Driverless plant carries its controls in a sealed cabinet. This piece forms the back, the sides and the door frame; flat plates close floor and roof, 480 mm apart.

Datum: the back wall's inner face, on the centreline at floor level. y runs to the left as seen from the door, z up.

- The door's gasket bears on a plane 150 mm in front. Its M6 screws sit at y = ±341, z = 50, 240 and 430.
- Clear width inside: 620 mm.
- Six modules screw to the back with M5, in pairs. Middle y/z and pitch: -150/370, 240; 150/370, 220; -190/210, 160; 0/210, 130; -150/95, 200; 170/100, 130.
- A circuit board at 192/225 has six M3 screws, in two rows of three, 100 mm apart across and 60 mm up.
- Contents: 6 kg, at 3 g.
- Dust, rain and engine vibration outside.
- 30 a year.

Seams let in dust, so one sheet makes back, both sides and the two upright door lips, with four bends. Only the joints to floor and roof are left to weld.

I use 6.35 mm S235. For 6 kg of contents it is more than strength needs, but every screw gets a thread in the sheet itself: M5 for the modules, M3 for the board, M6 for the door. No nut or rivet has to be sealed from outside. The 18 threads in the back do go right through it, so each is set with a sealing threadlocker, which also holds it against the engine's vibration. The shell weighs about 24 kg, which is acceptable on a roller.

The lips turn outward and reach 45 mm past the inside of each wall. That puts the door screws at y = ±341 outside the sealed room, and leaves the full 620 mm opening for reaching the modules. The lips' front faces lie on the gasket's plane. Blanks are laser-cut, bent to a 10 mm inside radius and then drilled and tapped.

CAD program (FreeCAD, mm):

```python
"""Cabinet shell."""

import math
import FreeCAD as App
import Part
from FreeCAD import Vector

T3 = 3.04
T5 = 4.76
T6 = 6.35
BEND_R = {T3: 4, T5: 7, T6: 10}
SIDES = (-1, 1)  # left, right
CABINET = (150, 620, 480)
CABINET_LIP = 45
DOOR_SCREWS = (CABINET[1] + 62, 380)
MODULES = {"Computer": (-150, 370, 220, 140, 75), "Controller": (150, 370, 200, 140, 50), "Receiver": (-190, 210, 140, 90, 45),
           "Radio": (0, 210, 110, 90, 40), "Fuse box": (-150, 95, 180, 90, 60), "Safety relay": (170, 100, 110, 90, 60)}
BOARD_HOLES = (200, 60)
BOARD_AT = (192, 225)


def rounded_line(points, radii):
    """A line through points, with its own radius at each corner."""
    edges = []
    start = points[0]
    for before, corner, after, r in zip(points, points[1:], points[2:], radii):
        a, b = (corner - before).normalize(), (after - corner).normalize()
        half_angle = a.getAngle(b) / 2
        leg = r * math.tan(half_angle)
        arc_start, arc_end = corner - a * leg, corner + b * leg
        middle = corner + (b - a).normalize() * (r / math.cos(half_angle) - r)
        edges += [Part.LineSegment(start, arc_start).toShape(), Part.Arc(arc_start, middle, arc_end).toShape()]
        start = arc_end
    return edges + [Part.LineSegment(start, points[-1]).toShape()]


def strip(points, t, radii=None):
    """The section of bent sheet: one face runs through points and the metal lies to its left. radii are the inner ones."""
    points = [Vector(*p) for p in points]
    ways = [(b - a).normalize() for a, b in zip(points, points[1:])]
    lefts = [Vector(-w.y, w.x, 0) for w in ways]
    far = [p + (a + b) * (t / (1 + a.dot(b))) for p, a, b in zip(points, lefts[:1] + lefts, lefts + lefts[-1:])]
    outer = [a.cross(b).z > 0 for a, b in zip(ways, ways[1:])]
    radii = radii or [BEND_R[t]] * len(outer)
    near_face = rounded_line(points, [r + t * o for r, o in zip(radii, outer)])
    far_radii = [r + t * (not o) for r, o in zip(radii, outer)]
    far_face = rounded_line(far[::-1], far_radii[::-1])
    ends = [Part.LineSegment(points[-1], far[-1]).toShape(), Part.LineSegment(far[0], points[0]).toShape()]
    return Part.Face(Part.Wire([*near_face, ends[0], *far_face, ends[1]]))


def corners_of(dx, dy):
    return [App.Placement(Vector(x * dx / 2, y * dy / 2, 0), App.Rotation())
            for x in (SIDES if dx else (0,)) for y in (SIDES if dy else (0,))]


def holes(shape, d, places):
    """Through holes along z."""
    reach = 2 * CABINET[0]
    drill = Part.makeCylinder(d / 2, 2 * reach, Vector(0, 0, -reach))
    return shape.cut([drill.transformed(place.toMatrix()) for place in places])


X, Y, Z = Vector(1, 0, 0), Vector(0, 1, 0), Vector(0, 0, 1)


def on_back_wall(across, up):
    """A place inside the cabinet; z points at the door."""
    return App.Placement(Vector(0, across, up), App.Rotation(-Y, Z, -X, "ZXY"))


def module_screws(width):
    return corners_of(width + 20, 0)


def door_screws():
    return corners_of(*DOOR_SCREWS) + corners_of(DOOR_SCREWS[0], 0)


def board_screws():
    return corners_of(*BOARD_HOLES) + corners_of(0, BOARD_HOLES[1])


depth, half, height = CABINET[0], CABINET[1] / 2, CABINET[2]
section = strip([(-depth, half + CABINET_LIP), (-depth, half), (0, half), (0, -half), (-depth, -half), (-depth, -half - CABINET_LIP)], T6)
shell = section.extrude(Z * height)
shell = holes(shell, 5, [on_back_wall(y, z) * at for y, z, width, *_ in MODULES.values() for at in module_screws(width)])
shell = holes(shell, 3, [on_back_wall(*BOARD_AT) * at for at in board_screws()])
shell = holes(shell, 6, [on_back_wall(0, height / 2) * at for at in door_screws()])

result = shell
Part.show(result)
```
